A carriage slides 60 mm back and forth over a steel rail, and the slot between them must be closed against chips along its whole length of 70.6 mm. A steel strip 0.8 mm thick, bent to an angle, carries the sealing part on its level leg; the other leg stands up along the carriage. The strip's outer edge lies 25 mm from the centre line and its underside 24.2 mm above the rail's base. The rail's top, at 23 mm, is flat from 22 to 27.5 mm out. The seal meets grease and dust and may press with only a few newtons, since drag costs motor torque. Each stage has one on either side, so 10,000 are made a year.

Low drag calls for a lip that bends, not a block that is squeezed. From the strip's edge the lip slopes down and outward to 26.9 mm, still on the flat of the rail. It thins from 0.9 mm at the root to 0.4 at the tip. Drawn free, the tip lies 0.2 mm below the rail's top, so it is always bent a little; I estimate about 2 N of pressure, still to be tested.

The rest of the section only holds on. It covers the strip's underside from 22.5 mm outward, 0.9 mm thick, and wraps the outer edge by as much, so the bond is not loaded in peel alone. This backing stays 0.3 mm above the rail and doesn't rub.

The material is nitrile, which stands grease. It is pressed onto the steel in the mould, with one constant section from end to end.

The part in FreeCAD (millimetres):

```python
"""Side seal lip."""

import FreeCAD as App
import Part
from FreeCAD import Vector

RAIL_H = 23
BLOCK_L = 50
CAP_T = 8.5
SHEET_T, WIPER_T = 0.8, 1
STRIP_Z = 24.2
STRIP_Y = 25
LIP_Y, LIP_BACK_T = (22.5, 26.9), 0.9
LIP_ROOT, LIP_TIP = 0.9, 0.4  # the lip stands free and bends: by estimate it presses with about 2 N
LIP_SQUEEZE = 0.2
CAP_END = BLOCK_L / 2 + CAP_T
SEAL_T = WIPER_T + SHEET_T
CARRIAGE_END = CAP_END + SEAL_T

(inner, outer), edge = LIP_Y, STRIP_Y + LIP_BACK_T
back_z, top_z, tip_z = STRIP_Z - LIP_BACK_T, STRIP_Z + SHEET_T, RAIL_H - LIP_SQUEEZE
root_z = back_z - (back_z - tip_z) * LIP_BACK_T / (outer - STRIP_Y)
points = [(inner, STRIP_Z), (inner, back_z), (STRIP_Y, back_z), (outer, tip_z), (outer, tip_z + LIP_TIP), (edge, root_z + LIP_ROOT),
          (edge, top_z), (STRIP_Y, top_z), (STRIP_Y, STRIP_Z)]
profile = Part.makePolygon([Vector(-CARRIAGE_END, y, z) for y, z in points + points[:1]])
lip = Part.Face(profile).extrude(Vector(2 * CARRIAGE_END, 0, 0))

result = lip
Part.show(result)
```
